Two of these are the main members under a car-panel fixture that users rearrange with hand tools. Positions are from mid-length, the same both ways.

- Top face: M10 screws at 180, 210 and 240 mm (corner bracket) and at 330, 390 and 450 mm (shelf).
- Inner face: M10 at 180, 210 and 240 mm. Outer face: M10 at 120 mm.
- Brackets grip three neighbouring faces, 45° apart and 80 mm across the opposite flats.
- The screws pull into steel bars, 15 × 10 mm, slid in from the ends; an M4 countersunk screw keeps each in place.
- Spare fixing points are wanted all along and all round.
- Load: 1.9 kN upward at 435 mm, held at 120 mm.
- Light, and safe to handle.
- 1,000 a year.

Brackets that grip faces 45° apart call for an octagon, and about 930 m a year justifies an extrusion die for it. 6063-T6 extrudes well in a section with many cells.

The wall is 5 mm. Eight 4 mm spokes run from the corners to a hub, so there is an open cell behind each face for the nut bars. The bending moment is 1.9 kN × 0.315 m = 600 Nm; the wall alone, less a ring of holes, takes it at about 40 MPa.

All the listed screws fall on multiples of 30 mm. I therefore drill 11 mm holes at that pitch on all eight faces, which gives the spare points too. The M4 holes fall halfway between. A length of 930 mm leaves 15 mm beyond the last screw. The holes are deburred and the ends chamfered 0.4 mm, so no edge cuts a hand, and the beam is powder-coated.

The part in CadQuery (millimetres):

```python
"""Cross beam.

It lies along z, with its mid-length at the origin. The top face looks to -y, the inner face to -x and the outer face to +x.
"""

from math import cos, radians, sin
import cadquery as cq

EDGE_BREAK = 0.4  # on cut edges that a hand meets
BEAM, BEAM_WALL, SPOKE, BEAM_HUB, BEAM_BORE, PITCH = 80, 5, 4, 26, 18, 30
BAY_Y = 4 * PITCH
CROSS_BEAM = 31 * PITCH
CLEARANCE_HOLE = {4: 4.5, 10: 11}
SUNK_HEAD = round(2.24 * 4, 2)  # ISO 10642 head
HOLE_DEPTH = BEAM_WALL + 0.5


def polar(r, angle):
    return r * cos(radians(angle)), r * sin(radians(angle))


def octagon(across):
    """Corners of an octagon with flats on the x and y axes."""
    return [polar(across / 2 / cos(radians(22.5)), 22.5 + 45 * k) for k in range(8)]


def pitches(count):
    return [(k - (count - 1) / 2) * PITCH for k in range(count)]


def wall(angle):
    """A workplane on an outer face, with its x along the beam."""
    return cq.Workplane(cq.Plane((*polar(BEAM / 2, angle), 0), (0, 0, 1), (*polar(1, angle), 0)))


SADDLE_MID = 3 * PITCH
CROSS_BARS = [(-90, BAY_Y + SADDLE_MID), (180, BAY_Y + SADDLE_MID), (0, BAY_Y), (-90, 13 * PITCH)]

# An octagonal tube with a hub and a spoke to each corner.
cells = (
    cq.Workplane("XY")
    .polyline(octagon(BEAM - 2 * BEAM_WALL))
    .close()
    .polyline(octagon(BEAM_HUB))
    .close()
    .extrude(CROSS_BEAM / 2, both=True)
)
spoke = cq.Workplane("XY").box(2 * BEAM, SPOKE, CROSS_BEAM)
for k in range(4):
    cells = cells.cut(spoke.rotate((0, 0, 0), (0, 0, 1), 22.5 + 45 * k))

beam = (
    cq.Workplane("XY")
    .polyline(octagon(BEAM))
    .close()
    .extrude(CROSS_BEAM / 2, both=True)
    .cut(cells)
    .cut(cq.Workplane("XY").circle(BEAM_BORE / 2).extrude(CROSS_BEAM / 2, both=True))
    .faces("|Z")
    .edges()
    .chamfer(EDGE_BREAK)
)

# Rows of clearance holes in all eight faces
for angle in range(0, 360, 45):
    beam = (
        beam.copyWorkplane(wall(angle))
        .pushPoints([(z, 0) for z in pitches(CROSS_BEAM // PITCH)])
        .hole(CLEARANCE_HOLE[10], HOLE_DEPTH)
    )

# Countersunk holes for the screws of the bars
for angle, z in CROSS_BARS:
    beam = (
        beam.copyWorkplane(wall(angle))
        .pushPoints([(s * (z - PITCH / 2), 0) for s in (-1, 1)])
        .cskHole(CLEARANCE_HOLE[4], SUNK_HEAD, 90, HOLE_DEPTH)
    )

result = beam
```
